- Upright member of a welded cradle on which a die clamp slides. Two stand side by side.
- Datum: the rear end of the cradle's foot plate, at its top face; x forward, z up. The foot runs from x = 0 to 1450.
- On top it carries a flat way, sloped 5°. The way's underside runs from x = −353, z = 218 to x = 1440, z = 61.
- Load: drawn right back, the clamp's rear shoes put 3 kN on each web at x = −264, behind the foot.
- Below that overhang stands a valve block, from x = −275 to −175, up to z = 28. Its hoses need air above it.
- Must weld to foot and way.
- 240 a year.

One plate can follow the whole wedge, so I cut the web in one piece: level along the foot, sloped 5° along the way. It is 20 mm thick S235, which welds well and gives the way a broad footing. Laser cutting sets the slope, and both webs come from one drawing.

Behind the foot the web is a bracket. Its lower edge climbs at 45° to x = −110, z = 110, then runs gently up to the tail, which is 60 high. That leaves about 95 mm over the valve block.

The section to watch is at the corner, where the web is 87 high. There 3 kN at a lever of 154 mm bends it at 18 MPa. The corner points into the plate, so it gets a 60 mm radius instead of a sharp notch.

The part in OpenSCAD (millimetres):

```openscad
// Cradle web, drawn in the machine's coordinates: the brief's datum,
// the rear end of the foot's top face, lies here at x = -1790, z = 620.

$fn = 360;

TILT = 5;
AXIS_Z = 947;
DIE_FACE = 465;
PLATEN_H = 510;
SHOE_T = 10;
STRIP_T = 10;
CRADLE_T = 20;
WAY_0 = -1660;
WAY_1 = 140;
CRADLE_X0 = -1790;
CRADLE_Z = 600;
WAY = -PLATEN_H / 2 - SHOE_T;  // the sliding face
UNDER_WAY = WAY - STRIP_T - CRADLE_T;
BEND_R = 60;

// [x, z] of a point on the tilted clamp: z along its axis from the die face, y up from the axis
function clamp(y, z) = [
    (z - DIE_FACE) * cos(TILT) + y * sin(TILT),
    AXIS_Z - (z - DIE_FACE) * sin(TILT) + y * cos(TILT)
];

rear = clamp(UNDER_WAY, WAY_0);
front = clamp(UNDER_WAY, WAY_1);
sole = CRADLE_Z + CRADLE_T;

module outline() {
    // rounds only the inner corner, at the bend of the underside
    offset(r = -BEND_R)
        offset(delta = BEND_R)
            polygon([
                [CRADLE_X0, sole],
                [front.x, sole],
                front,
                rear,
                [rear.x, rear.y - 60],
                [CRADLE_X0 - 110, sole + 110]
            ]);
}

rotate([90, 0, 0])
    linear_extrude(height = CRADLE_T, center = true)
        outline();
```
